At the upper end of a solar-panel cleaning robot a gear motor hangs between two rails, and it needs a cover against sun, rain and knocks that a technician can take off. Measured from the back of the cast end housing and from the height of the wheel axles, the motor reaches 140 mm along the beam and 150 mm up; the cover has to continue the housing's outline, which lies 195 mm from the middle at height 164, 215 mm at height 142, and spreads by 8° below that. At its back the casting itself lies 1.3 mm inside that outline, because of its draft. Each rail offers two M5 threads, 16 and 76 mm from the housing at height 128, with their faces 1.5 mm inside that outline; the cover bears only handling loads, and 600 are needed a year.

A removable cover, in line with a casting about 430 mm wide at this height, is wanted 600 times a year. That is too few to pay for a mould of this size, so I fold it from 5052 sheet, laser cut and powder coated.

The thread faces lie 1.5 mm inside the outline, so the outside of 1.5 mm sheet lies on it. The draft draws the casting's back in, so the hood's edge stands 1.3 mm proud there, and is deburred before coating. Two bends on each side, with a 1.5 mm inside radius, follow the housing's two corners. The top's inner face then passes about 12.5 mm above the motor.

The hood is 149.5 mm long. It starts 0.5 mm clear of the casting, so that paint and tolerance do not make it bind, and ends 10 mm beyond the motor. The skirts stop at height 121, which leaves 7 mm of sheet below the centres of the 5.5 mm screw holes. Their free corners are rounded to 3 mm, because hands go there.

The part in build123d (millimetres):

```python
"""Upper hood.

x runs along the beam from the hood's own edge, which is 0.5 from the housing's back; z is up from the wheel axles.
UPPER_X, the housing's back, and UPPER_HOOD_SCREWS are places along the whole beam.
"""

import math
from collections import namedtuple
from build123d import *

TOP, TOP_Y = 164, 195
CREASE_Z, CREASE_Y = 142, 215
SLANT = 8  # the sides spread downward
UPPER_X = -1200
SHEET = 1.5
UPPER_HOOD_L, UPPER_SKIRT, UPPER_HOOD_SCREWS, UPPER_HOOD_Z = 149.5, 121, (-1184, -1124), 128
ON_FLOOR = (Align.CENTER, Align.CENTER, Align.MIN)
THREAD_PITCH = {3: 0.5, 4: 0.7, 5: 0.8, 6: 1, 8: 1.25, 10: 1.5}
SUNK_HEAD = 11.2  # ISO 10642, M5
Bore = namedtuple("Bore", "at along d depth kind")  # kind: drill, ream, tap, blind tap, flat (bottomed) or sunk (for ISO 10642)


def sin(degrees):
    return math.sin(math.radians(degrees))


def cos(degrees):
    return math.cos(math.radians(degrees))


def side_y(z):
    """Half the width of an end at the height z."""
    return CREASE_Y + (CREASE_Z - z) * sin(SLANT) / cos(SLANT)


def shifted(points, by, closed=False):
    """A polyline moved to its left."""
    points = [Vector(p) for p in points]
    normals = [(b - a).normalized().rotate(Axis.Z, 90) for a, b in zip(points, points[1:] + points[:closed])]
    pairs = zip(normals[-1:] + normals, normals) if closed else zip(normals[:1] + normals, normals + normals[-1:])
    return [tuple(p + (a + b) * (by / (1 + a.dot(b))))[:2] for p, (a, b) in zip(points, pairs)]


def rounded(*corners):
    """A sketch through corners (x, y) or (x, y, radius)."""
    with BuildSketch() as face:
        Polygon(*[c[:2] for c in corners], align=None)
        for x, y, radius in (c for c in corners if len(c) == 3):
            fillet(face.vertices().sort_by_distance((x, y, 0))[0], radius)
    return face.sketch


def strip(points, t):
    """The section of sheet t thick that lies left of a polyline, bent to an inside radius of t."""
    other, near, far = shifted(points, t), [], []
    for k in range(1, len(points) - 1):
        a, b, c = (Vector(p) for p in points[k - 1:k + 2])
        left = (b - a).cross(c - b).Z > 0
        near.append((*points[k], 2 * t if left else t))
        far.append((*other[k], t if left else 2 * t))
    return rounded(points[0], *near, points[-1], other[-1], *far[::-1], other[0])


def drill(holes):
    """Cuts bores in the open part. Under a blind thread the tap drill goes three pitches deeper."""
    for d, depth, kind in sorted({h[2:] for h in holes}):
        with Locations(*[Plane(h.at, z_dir=h.along).location for h in holes if h[2:] == (d, depth, kind)]):
            Cylinder(d / 2, depth, align=ON_FLOOR, mode=Mode.SUBTRACT)
            if kind == "blind tap":
                Cylinder((d - THREAD_PITCH[d]) / 2, depth + 3 * THREAD_PITCH[d], align=ON_FLOOR, mode=Mode.SUBTRACT)
            if kind == "sunk":
                Cone(SUNK_HEAD / 2, d / 2, (SUNK_HEAD - d) / 2, align=ON_FLOOR, mode=Mode.SUBTRACT)


def hood_line(skirt):
    return [(side_y(skirt), skirt), (CREASE_Y, CREASE_Z), (TOP_Y, TOP), (-TOP_Y, TOP), (-CREASE_Y, CREASE_Z), (-side_y(skirt), skirt)]


def on_skirt(x, z, side, inset=0):
    """A plane on the slanted side at the height z, looking outward."""
    return Plane((x, side * side_y(z), z), (1, 0, 0), (0, side * cos(SLANT), sin(SLANT))).offset(-inset)


length = UPPER_HOOD_L
skirt = UPPER_SKIRT
screws = [x - UPPER_X - 0.5 for x in UPPER_HOOD_SCREWS]
z = UPPER_HOOD_Z

with BuildPart() as sheet:
    extrude(Plane.YZ * strip(hood_line(skirt), SHEET), amount=length)
    corners = [e for e in sheet.edges() if e.center().Z < skirt + 1 and e.length < 2 * SHEET]
    fillet(corners, 3)
    planes = [on_skirt(x, z, side) for x in screws for side in (1, -1)]
    drill([Bore(tuple(p.origin), tuple(-p.z_dir), 5.5, SHEET, "drill") for p in planes])

result = sheet.part
```
